Eleven cables, four of 12 mm and seven of 8 mm, run the length of a mobile feed mixer's frame and weigh about 2 kg per metre. They need a support across the open bay between two cross beams whose inner faces are 2,228 mm apart. Each beam has one M6 thread in its top, and these are 2,304 mm apart. From the line through the threads, the cables lie from 15 mm outboard to 138 mm inboard. Two of the 12 mm cables drop down on the way, 325 and 430 mm ahead of mid-length, 112 and 97 mm inboard. Damp, dust and hose water reach the place, and nothing sits close below. One set per machine, 30 machines a year.

A shallow channel carries the cables. I fold it from 3.04 stainless sheet, 170 wide with 22 high edges and 2,350 long, so it rests on both beams. Stainless needs no paint where cables rub.

The edges keep the cables in and stiffen the span. With its own 12 kg and the cables the tray sags about 7 mm in the middle, where a little water can stand. A 10 mm hole drains it, in line with the screws and 360 mm behind mid-length: there it misses the cables, drips between the battery packs and leaves less than 1 mm of water.

One button screw holds each end. Two round 6.6 holes would forgive only 0.6 mm in the threads' spacing, and a welded frame of this length can be 4 mm out. So only the rear hole is round. The front one is a slot, 6.6 wide and 16 long, lengthwise, which gives 5 mm either way. The two drops are 20 mm holes for push-in rubber grommets with a 14 mm bore, so the 12 mm cables touch no cut edge there. At the tray's ends cables do cross the bare sheet, and a square edge would chafe them: the channel's inside edge, across the floor and up the sides, is rounded to a 1.5 mm radius at both ends.

CAD program (CadQuery, mm):

```python
"""Cable tray. x runs forward from mid-length, y inboard with 0 on the machine's centreline, z up from the beams' tops; the line through the threads lies at y = -367."""

import cadquery as cq

T3 = 3.04
BEND_R = {T3: 4}  # inside radius on the brake
CLEAR = {3: 3.4, 4: 4.5, 5: 5.5, 6: 6.6, 8: 9, 10: 11, 12: 13.5, 14: 15.5, 16: 17.5, 20: 22}  # ISO 273 clearance holes
GROMMET_HOLE = 20
BEAM_HALF = 1190
CROSS_W = 76.2
TRAY_Y, TRAY_W, TRAY_HALF, TRAY_DROPS = -305, 170, 1175, ((325, -255), (430, -270))
TRAY_H = 22
TRAY_SCREWS = [(s * (BEAM_HALF - CROSS_W / 2), TRAY_Y - 62) for s in (1, -1)]
TRAY_SLOT, TRAY_DRAIN_D, TRAY_DRAIN_X, TRAY_END_R = 16, 10, -360, 1.5  # the front screw's slot, the drain, and the rounding where cables cross the ends

left, right = TRAY_Y - TRAY_W / 2, TRAY_Y + TRAY_W / 2
bend = BEND_R[T3] + T3

tray = (
    cq.Workplane("YZ", origin=(-TRAY_HALF, 0, 0))
    .moveTo(left, TRAY_H)
    .lineTo(left, bend)
    .tangentArcPoint((left + bend, 0), relative=False)
    .lineTo(right - bend, 0)
    .tangentArcPoint((right, bend), relative=False)
    .lineTo(right, TRAY_H)
    .lineTo(right - T3, TRAY_H)
    .lineTo(right - T3, bend)
    .tangentArcPoint((right - bend, T3), relative=False)
    .lineTo(left + bend, T3)
    .tangentArcPoint((left + T3, bend), relative=False)
    .lineTo(left + T3, TRAY_H)
    .close()
    .extrude(2 * TRAY_HALF)
)

# from the floor's upper edge it runs on up the sides
tray = tray.edges(
    cq.selectors.BoxSelector(
        (-TRAY_HALF - 1, TRAY_Y - 1, T3 - 1), (TRAY_HALF + 1, TRAY_Y + 1, T3 + 1)
    )
).fillet(TRAY_END_R)

front, rear = TRAY_SCREWS
holes = (
    cq.Workplane("XY")
    .pushPoints([rear])
    .circle(CLEAR[6] / 2)
    .extrude(T3)
    # takes up the welded frame's error in length
    .pushPoints([front])
    .slot2D(TRAY_SLOT, CLEAR[6])
    .extrude(T3)
    .pushPoints([(TRAY_DRAIN_X, rear[1])])
    .circle(TRAY_DRAIN_D / 2)
    .extrude(T3)
    .pushPoints(TRAY_DROPS)
    .circle(GROMMET_HOLE / 2)
    .extrude(T3)
)

result = tray.cut(holes)
```
